This part carries the lift motor of a robot arm and sets its belt. Datum: the lift screw's axis, x toward the rear, z = 0 on top of the frame's posts.

Posts with M4 threads stand at (71, ±40) and (91, 40). The motor hangs below with its axis at x = 67.3: 40 mm square, pilot 30 mm by 2.5 mm high, two M4 screws on a 46 mm circle through 8 mm ears. The belt runs above to a pulley on the lift screw and pulls 63 N at peak. It needs 2 mm of adjustment each way; the post at y = −40 has a face at x = 95, z = −14 to push against.

A 1 N m brake stands above the pulley on three M4 screws on a 60 mm circle. The motor's two leads, already fitted with sockets, must be gripped by a grommet for a 13 mm hole. Another motor begins at x = 105, within 20 mm of the centre line. 1,500 a year.

A flat carrier with one upright face calls for laser-cut and bent sheet: 4 mm S235, zinc plated. The motor's M4 × 12 screws pass its 8 mm ears and find 4 mm of thread, so no nuts are needed below the belt. The plate is also thicker than the motor's pilot is high.

Three slots of 4.5 mm, with 4 mm of travel, sit on the posts. A tab 16 mm wide is bent down behind the post at y = −40. A screw in it pushes against the post's face and draws the plate rearward, which tightens the belt steadily while the clamp screws are loose.

One of the brake's threads lies toward the lift screw, inside the belt's loop, and the other two lie outside it, so none touches the belt.

A lug at the rear, from y = 22 outward, clears the next motor. Its 13 mm hole opens through a 6 mm slot, so the leads are laid in sideways with their sockets on.

CAD program (build123d, mm):

```python
"""J3 motor plate."""

import math
from collections import namedtuple
from build123d import *

CLEAR = {3: 3.4, 4: 4.5, 6: 6.6, 8: 9}
PLATE = 4
Motor = namedtuple("Motor", "frame length ear pilot pcd shaft reach")
WRIST_MOTOR = Motor(40, 67, 8, 30, 46, 8, 25)  # the 40 mm frame; the lift motor has this mounting face but is 79 mm long, at 150 W
MOTOR_PILOT_HOLE = WRIST_MOTOR.pilot + 0.2
Form = namedtuple("Form", "name pitch line width depth flank edge back")
S3M = Form("S3M", 3, 0.38, 1.95, 1.11, 1.975, 0.4, 1)
Wheel = namedtuple("Wheel", "teeth form module")  # module: of the hob
SCREW_WHEEL, J3_WHEEL = Wheel(60, S3M, 0.9), Wheel(48, S3M, 0.9)
J3_BELT = 297


def pitch_r(wheel):
    return wheel.teeth * wheel.form.pitch / math.pi / 2


def centres(length, large, small):
    """The distance between two pulleys that a belt of this length gives."""
    free = length - math.pi * (pitch_r(large) + pitch_r(small))
    return round((free + math.sqrt(free ** 2 - 8 * (pitch_r(large) - pitch_r(small)) ** 2)) / 4, 1)


J3_X = centres(J3_BELT, SCREW_WHEEL, J3_WHEEL)
J3_POST_TOP = 322
J3_PLATE = [(30, 6), (44, 29), (62, 48), (99, 48)]  # x, half width
J3_POSTS = [(71, -40), (71, 40), (91, 40)]
SLOT_PLAY = 4  # the travel of a plate in its slots
TENSION_Y = -40
TENSION_Z = 308
TENSION_TAB_X = 103
TENSION_TAB_W = 16
TENSION_TAB_L = 24
LEAD_LUG = (94, 113, 22, 42)
LEAD_HOLE = (103, 32)
LEAD_GRIP_D = 13
LEAD_SLOT = 6  # the leads are laid in sideways through it, with their sockets on, and the slit grommet follows
BRAKE_PCD = 60


def polar(radius, degrees, centre=(0, 0)):
    return (centre[0] + radius * math.cos(math.radians(degrees)), centre[1] + radius * math.sin(math.radians(degrees)))


def bolt_circle(pcd, count, start=0, centre=(0, 0)):
    return [polar(pcd / 2, start + 360 * k / count, centre) for k in range(count)]


def rod(d, low, high, centre=(0, 0)):
    return Solid.make_cylinder(d / 2, high - low, Plane((*centre, low)))


def symmetric(half):
    """A closed outline from its +y half."""
    return [(x, -y) for x, y in half] + list(half[::-1])


def folded(line, thickness, radius):
    """The section of a bent sheet: its left face follows the line, with that inner radius in each bend."""
    points = [Vector(p) for p in line]
    ways = [(b - a).normalized() for a, b in zip(points, points[1:])]
    right = [Vector(w.Y, -w.X) for w in ways]
    mitres = [right[0], *[(a + b) / (1 + a.dot(b)) for a, b in zip(right, right[1:])], right[-1]]
    others = [p + m * thickness for p, m in zip(points, mitres)]
    section = Face(Wire.make_polygon(others + points[::-1]))
    for k in range(1, len(points) - 1):
        leftward = ways[k - 1].cross(ways[k]).Z > 0
        for corner, inside in ((points[k], leftward), (others[k], not leftward)):
            section = section.fillet_2d(radius + thickness * (not inside), [section.vertices().sort_by_distance(corner)[0]])
    return section


def circles(d, points):
    """Round holes in the sketch that is being drawn."""
    with Locations(*points):
        Circle(d / 2, mode=Mode.SUBTRACT)


def slots(points):
    with Locations(*points):
        SlotCenterToCenter(SLOT_PLAY, CLEAR[4], mode=Mode.SUBTRACT)


def outline(corners, radius):
    face = Face(Wire.make_polygon(corners))
    return face.fillet_2d(radius, face.vertices())


J3_MOTOR_SCREWS = bolt_circle(WRIST_MOTOR.pcd, 2, 45, (J3_X, 0))
BRAKE_SCREWS = bolt_circle(BRAKE_PCD, 3, 180, (J3_X, 0))  # one stands inside the belt, none straight toward the next motor at x = 105
TAB_LINE = [(J3_PLATE[-1][0] - 5, PLATE), (TENSION_TAB_X + PLATE, PLATE), (TENSION_TAB_X + PLATE, PLATE - TENSION_TAB_L)]


def j3_plate_flat():
    """The J3 motor plate without its tab and its drilled holes."""
    x0, x1, y0, y1 = LEAD_LUG
    with BuildSketch() as plan:
        Polygon(*symmetric(J3_PLATE), align=None)
        add(outline([(x0, y0), (x1, y0), (x1, y1), (x0, y1)], 4))
        circles(MOTOR_PILOT_HOLE, [(J3_X, 0)])
        circles(LEAD_GRIP_D, [LEAD_HOLE])
        with Locations(LEAD_HOLE):
            Rectangle(x1 - x0, LEAD_SLOT, align=(Align.MIN, Align.CENTER), mode=Mode.SUBTRACT)
        fillet(plan.vertices().filter_by(lambda v: abs(abs(v.Y - LEAD_HOLE[1]) - LEAD_SLOT / 2) < 0.01 and v.X > LEAD_HOLE[0]), 1)
        slots(J3_POSTS)
    return plan.sketch


with BuildPart() as plate:
    with BuildSketch():
        add(j3_plate_flat())
        circles(4, J3_MOTOR_SCREWS + BRAKE_SCREWS)
    extrude(amount=PLATE)
    extrude(Plane.XZ.offset(-TENSION_Y - TENSION_TAB_W / 2) * folded(TAB_LINE, PLATE, PLATE), TENSION_TAB_W, dir=(0, -1, 0))
    with Locations(Plane.YZ.offset(TENSION_TAB_X)):
        add(rod(4, 0, PLATE, (TENSION_Y, TENSION_Z - J3_POST_TOP)), mode=Mode.SUBTRACT)

result = plate.part
```
